Between a small DC motor and the planetary gears it drives, a toy's motor unit needs a piece that centres the one on the other and stops the first planets from sliding out.

- Motor side: flat can front with a round boss, 6.1 mm across and 1.6 mm high. The 2 mm shaft passes through.
- Housing side: a 20.6 mm bore in nylon, slightly wider at its mouth.
- Gear side: three acetal planets rub against it, turning on their pins at up to 9,400 rpm, on a 6 mm orbit, 6.9 mm across. Their ends must run on a face level with the boss's end.
- The motor's pinion should stand within 0.15 mm of the housing's axis.
- It is put on the motor's boss by hand, before the pinion, 6.9 mm across, is pressed on the shaft. The line makes 100,000 units a year, and it should not be possible to fit wrongly.

Two fits decide the centring. A 20.5 mm disc in the 20.6 mm bore and a 6.2 mm hole on the 6.1 mm boss can each shift by 0.05 mm. That adds up to 0.1 mm and leaves 0.05 mm for the spread of the mouldings. Nylon also grows by around 0.6% as it takes up moisture. Across the disc that is 0.12 mm, but the housing's bore grows with it; the hole grows by 0.04 mm on its steel boss, which uses up 0.02 mm of the 0.05 mm.

The disc is 1.6 mm thick, level with the boss. The planets sweep from 2.55 to 9.45 mm radius, so the flat face from 3.4 to 9.95 mm backs most of their width.

It is injection moulded in nylon, which the acetal planets can rub on with a little grease. Both faces are alike and all round edges have a 0.3 mm chamfer, so it goes in either way up and finds the bore easily. It must be on the boss before the pinion is pressed on, as the pinion can't pass through the 6.2 mm hole.

One flat, 0.5 mm deep, is cut in the rim for the gate. Whatever stub the gate leaves stays inside the circle and can't push the disc off centre.

The model, in OpenSCAD:

```openscad
// Motor plate. Centres the motor in the housing and keeps the first planets in; alike both ways up.
// z runs along the motor's axis towards the gears, with the can's front at z = 5.5.

$fn = 96;

UNIT = 8;
GAP = 0.1;  // play on the diameter, in the bore and on the boss
LEAD_IN = 0.3;
MOTOR_END = 3 * UNIT - GAP;
CAN_BOSS = 6.1;
CAN_BOSS_H = 1.6;
CAN_FRONT = 5.5;
GATE_FLAT = 0.55;
PILOT_R = 10.3;

module ring(r_out, r_in, h, c) {
    rotate_extrude()
        polygon([
            [r_in + c, 0],
            [r_out - c, 0],
            [r_out, c],
            [r_out, h - c],
            [r_out - c, h],
            [r_in + c, h],
            [r_in, h - c],
            [r_in, c]
        ]);
}

difference() {
    translate([0, 0, CAN_FRONT])
        ring(PILOT_R - GAP / 2, (CAN_BOSS + GAP) / 2, CAN_BOSS_H, LEAD_IN);
    translate([PILOT_R - GATE_FLAT, -UNIT / 2, -MOTOR_END])  // a flat takes the gate
        cube([UNIT, UNIT, 2 * MOTOR_END]);
}
```
